This piece holds a small camera at the nose of a drone and lets it tilt from level to 45° up. The yearly need is 300.

Datum: middle of the tilt axis; forward and up from there.
- It turns on a fixed bracket's tongue, 8.2 mm wide and rounded to 4.5 mm radius about the axis. The tongue has a nose above, reaching 5 mm forward and 7 mm up.
- Behind the axis, at 5 mm, is the bracket's flat wall, 20 mm wide and 18 mm high. The fork must stop against it at both ends of its tilt.
- The hinge pin is 3 × 20 mm, knurled at one end, and turns with the fork.
- The camera is 20 mm wide and weighs up to 50 g. M2 screws enter its sides through 2.5 mm spacers, and its body reaches 8 mm behind them.
- Outdoor use.

Splayed arms with stops at odd angles suit powder printing, and PA12 is tough enough to take knocks.

Two hubs stand 9 mm apart astride the tongue. The camera with its spacers needs 25 mm, so the cheeks splay by 17° from an 18.5 mm root. They are 3.8 mm thick. Flat seats, square to the screws, are sunk into the sloping faces.

The camera screws sit 18.5 mm ahead of the axis. Room for the body then begins 10.3 mm out, while the corner of the bracket's nose is at most √(5² + 7²) = 8.6 mm from the axis, so they clear through the whole tilt. The cheeks are eased inside to 20.4 mm for the camera's rear corners.

A 2.4 mm bar runs under the tongue, 0.6 mm clear, and joins the hubs. Its rear edge meets the wall when level. Two horns above the hubs meet it at 45°. The pin is pressed into 3 mm holes.

CAD program (CadQuery, mm):

```python
"""Fork. About its tilt axis, x. The bar under the hubs meets the bracket when level, and the horns above them at full tilt."""

from math import cos, radians, sin, tan
import cadquery as cq

FRONT_POST_Y = -126.5
TILT = 45
TILT_Y = -135.5
FORK_ROOT_W, FORK_SPLAY, FORK_SPLAY_FROM, FORK_L, CHEEK_T, FORK_BLEND = 18.5, 17, 3, 22, 3.8, 1.5
FORK_HUB_R = 4.5
FORK_GAP = 9
FORK_TIP_H = 8
FORK_TIP_CORNER = 3
BAR_T, BAR_GAP, BAR_FROM, HORN_FROM, HORN_TO = 2.4, 0.6, 240, 3, 7.5  # the bar begins at that bearing
CAMERA_Y, CAMERA_HOLE_D = -18.5, 2.2  # M2 side screws of a 20 mm camera, with a 2.5 mm spacer each side
CAMERA_SEAT_D, CAMERA_GAP, CAMERA_SPAN = 4.5, 25, 30
CAMERA_ROOM_W, CAMERA_BACK = 20.4, 8.2  # room for its body, behind the screws
PIN_D = 3
COLUMN_D = 8
BEAK = 5
HEEL_Y = FRONT_POST_Y - TILT_Y - COLUMN_D / 2


def polar(angle, r, v=0):
    """The point r along a bearing and v to its left."""
    c, s = cos(radians(angle)), sin(radians(angle))
    return (r * c - v * s, r * s + v * c)


def on_cheek(y, depth=0):
    """The point at y on the fork's right cheek, depth inside its outer face."""
    splay = radians(FORK_SPLAY)
    return (FORK_ROOT_W / 2 + (FORK_SPLAY_FROM - y) * tan(splay) - depth / cos(splay), y)


inner, outer = FORK_HUB_R + BAR_GAP, FORK_HUB_R + BAR_GAP + BAR_T
tip = [(-FORK_L, -FORK_TIP_H / 2), (-FORK_L, FORK_TIP_H / 2)]

# Side outline: the cheek, its horn, and the bar beneath its hub
cheek = (
    cq.Workplane("YZ")
    .polyline([polar(BAR_FROM, outer), *tip, polar(TILT, HEEL_Y, HORN_TO), polar(TILT, HEEL_Y, HORN_FROM), polar(TILT, FORK_HUB_R)])
    .threePointArc((FORK_HUB_R, 0), polar(-TILT, FORK_HUB_R))
    .lineTo(HEEL_Y, -inner)
    .lineTo(HEEL_Y, -outer)
    .lineTo(0, -outer)
    .threePointArc(polar((BAR_FROM + 270) / 2, outer), polar(BAR_FROM, outer))
    .close()
    .extrude(FORK_L, both=True)
    .edges("|X")
    .edges("<Y")
    .fillet(FORK_TIP_CORNER)
)

# Plan outline: two splayed cheeks with round ends, eased inside for the camera's rear corners
blends = [on_cheek(-FORK_L), on_cheek(-FORK_L, CHEEK_T), on_cheek(-BEAK, CHEEK_T)]
side = [(FORK_ROOT_W / 2, HEEL_Y), on_cheek(FORK_SPLAY_FROM), *blends]
plan = (
    cq.Workplane("XY")
    .polyline([*reversed(side), *((-x, y) for x, y in side)])
    .close()
    .extrude(FORK_L, both=True)
    .edges("|Z")
    .filter(lambda e: e.Center().y < 0)
    .fillet(FORK_BLEND)
    .cut(cq.Workplane("XY", origin=(0, CAMERA_Y, 0)).box(CAMERA_ROOM_W, 2 * CAMERA_BACK, 3 * FORK_L))
)

# Room for the bracket's tongue
tongue_room = (
    cq.Workplane("YZ")
    .polyline([(0, -inner), (outer, -inner), (outer, FORK_L), (-FORK_L, FORK_L), polar(BAR_FROM, FORK_L), (0, 0)])
    .close()
    .extrude(FORK_GAP / 2, both=True)
    .union(cq.Workplane("YZ").circle(inner).extrude(FORK_GAP / 2, both=True))
)

pin_hole = cq.Workplane("YZ").circle(PIN_D / 2).extrude(FORK_L, both=True)
camera_axis = cq.Workplane("YZ", origin=(0, CAMERA_Y, 0))
camera_holes = camera_axis.circle(CAMERA_HOLE_D / 2).extrude(FORK_L, both=True)

# Square seats for the camera's spacers and screw heads
spacer_seats = (
    cq.Workplane("YZ", origin=(0, CAMERA_Y, 0))
    .circle(CAMERA_SEAT_D / 2)
    .extrude(CAMERA_GAP / 2, both=True)
)
head_seat = (
    cq.Workplane("YZ", origin=(CAMERA_SPAN / 2, CAMERA_Y, 0))
    .circle(CAMERA_SEAT_D / 2)
    .extrude(CHEEK_T)
)

result = (
    cheek.intersect(plan)
    .cut(tongue_room)
    .cut(pin_hole)
    .cut(camera_holes)
    .cut(spacer_seats)
    .cut(head_seat)
    .cut(head_seat.mirror("YZ"))
)
```
